Where a camera ball turns on its tilt motor, a ring has to shield the motor's open gap from rain and limit the ball's travel. Datum: the motor's fixed mounting face, on its axis; heights toward the ball.

- The motor's fixed base is 26 mm across and 3 mm high.
- Its rotor, 29 mm across, begins at 4.5 mm and turns with the ball.
- The ball's flat side passes at 7.5 mm. Two pegs on it, 3.2 mm thick, reach down to 4.5 mm, 21 mm from the axis. With the camera level they stand 108° to either side of straight down.
- The ball must turn 90° up and 90° down, and stop before 100°, or it twists its leads.
- The motor's peak torque is 0.03 N·m.
- Annual quantity: 150.

Travel first: a single bar pointing straight down stops both pegs. At 6 mm wide it meets a 3.2 mm peg when their centres are still 12.6° apart, so the ball turns 108 - 12.6 = 95° each way. The bar reaches 23.5 mm from the axis, past the pegs, and overlaps them by 2.2 mm in height. The motor's 0.03 N·m presses with 1.4 N there.

The ring itself fits over the motor's base with a bore of 26.3 mm, which leaves 0.15 mm for glue. Above the base it opens to 30.2 mm and overlaps the rotor by 2.2 mm with a 0.6 mm gap, so water has to turn a corner to get in. It is 37 mm across, which the pegs clear by 0.9 mm, and 6.7 mm high, which leaves 0.8 mm to the ball.

Ring and bar are printed together in PA12 by laser sintering.

The part in build123d (millimetres):

```python
"""Tilt shroud."""

from build123d import *

GM_BASE_D = 26
GM_BASE_H = 3
GM_CUP_D = 29
SHROUD_D = 37
SHROUD_H = 6.7


def level(z):
    """Sketches in x, y; extrudes upward."""
    return Plane.XY.offset(z)


def outline(plane, points):
    """A polygon; a third number rounds that corner."""
    with BuildSketch() as sketch:
        Polygon(*[p[:2] for p in points], align=None)
        for x, y, radius in (p for p in points if len(p) == 3):
            fillet(sketch.vertices().sort_by_distance((x, y))[0], radius)
    return plane * sketch.sketch


def panel(plane, u0, u1, v0, v1, radius=0):
    return outline(plane, [(u, v, radius) if radius else (u, v) for u, v in ((u0, v0), (u1, v0), (u1, v1), (u0, v1))])


def half_section(*points):
    """Radii and heights of a piece that is round about z."""
    return outline(Plane.XZ, points)


seat, room = GM_BASE_D / 2 + 0.15, GM_CUP_D / 2 + 0.6
with BuildPart() as part:
    revolve(half_section((seat, 0), (SHROUD_D / 2, 0, 1), (SHROUD_D / 2, SHROUD_H), (room, SHROUD_H), (room, GM_BASE_H), (seat, GM_BASE_H)), Axis.Z)
    extrude(panel(level(0.5), -3, 3, room + 1, 23.5, 1), SHROUD_H - 0.5)  # end stop

result = part.part
```
